Your part turns a folding intake arm on a survey boat through 90°, from a dry drive inside to a crank in the water. We need 100 a year.

All positions run along the axis from the flange face of the bush next to the crank, positive toward the drive:

- Crank: 10 mm thick, −10.2 to −0.2, slit hub of 12 mm bore. Its M5 pinch screw crosses at mid-thickness, 7.5 mm off the axis.
- Bushes: 12 mm bore, outer flange faces at 0 and 30, barrel centres 20 mm apart.
- Lip seal for 8 mm: 32.5 to 39.5.
- Angle sensor: 8 mm D-bore, flat 3 mm from the axis, 41 to 47.5.
- Coupling: 8 mm bore from 50, M4 set screw at 55. The motor's shaft begins at 80.

The drive slips at 3 N m. A side push on the arm bends the crank end with up to 17 N m. The shaft must stay put endways and must not turn in the crank.

Bending sets the diameter on the wet side. At the 11.96 mm journal, 17 N m / 168 mm³ is about 100 MPa. Beyond the bushes only 3 N m of torque remains, so the shaft drops to 7.96 mm for a small seal, sensor and coupling.

I turn it from 316 stainless, which suits the water and gives the seal a smooth running face.

A collar of 15.5 mm diameter and 2 mm length runs against the far bush's flange, and the crank against the near one. Each has 0.2 mm play, so no retaining ring is needed.

A notch 6 mm wide and about 1.1 mm deep lets the pinch screw lie across the shaft, which keys the crank both ways. Even if the full bending reached the notch, the stress would be about 115 MPa.

One flat, 1 mm deep from 41 to the end at 65, drives the sensor and takes the coupling's set screw.

The part in CadQuery (millimetres):

```python
"""Arm shaft, along z toward the drive. The flange face of the bush next to the crank is at z = 10, so each z here is the brief's position plus 10."""

import cadquery as cq

PLAY = 0.2
TRUNK_Z = (-50, 11)
CRANK_T = 10
CRANK_Z = TRUNK_Z[1] - 1 - PLAY - CRANK_T
CRANK_THREAD = 5
PINCH_X = -7.5
NOTCH_W = 6
JOURNAL_D = 12
BUSH_DEPTH = 11
SHAFT_COLLAR = (15.5, 2)
ARM_SHAFT = 8
SHAFT_FLAT = (51, 75)
BOSS_END = 50

NOTCH_FLOOR = -PINCH_X - CRANK_THREAD / 2 - 0.1
COLLAR_Z = BOSS_END - BUSH_DEPTH + 1 + PLAY  # collar and crank run against the flanges of the bushes
SHAFT_PROFILE = [(JOURNAL_D / 2 - 0.52, CRANK_Z), (JOURNAL_D / 2 - 0.02, CRANK_Z + 0.5), (JOURNAL_D / 2 - 0.02, COLLAR_Z), (SHAFT_COLLAR[0] / 2, COLLAR_Z),
                 (SHAFT_COLLAR[0] / 2, COLLAR_Z + SHAFT_COLLAR[1]), (ARM_SHAFT / 2 - 0.02, COLLAR_Z + SHAFT_COLLAR[1]),
                 (ARM_SHAFT / 2 - 0.02, SHAFT_FLAT[1] - 1.5), (ARM_SHAFT / 2 - 0.72, SHAFT_FLAT[1])]

shaft = (
    cq.Workplane("XZ")
    .polyline([(0, CRANK_Z), *SHAFT_PROFILE, (0, SHAFT_FLAT[1])])
    .close()
    .revolve(360, (0, 0), (0, 1))
)

# the pinch screw keys the crank here
notch = cq.Workplane("XY", origin=(0, -JOURNAL_D, CRANK_Z + CRANK_T / 2)).box(
    JOURNAL_D, JOURNAL_D - NOTCH_FLOOR, NOTCH_W, centered=(True, False, True)
)

# drives the angle sensor, and takes the set screw
flat = cq.Workplane("XY", origin=(ARM_SHAFT / 2 - 1, 0, SHAFT_FLAT[0])).box(
    ARM_SHAFT / 2 + 1, ARM_SHAFT, SHAFT_FLAT[1] - SHAFT_FLAT[0], centered=(False, True, False)
)

result = shaft.cut(notch).cut(flat)
```
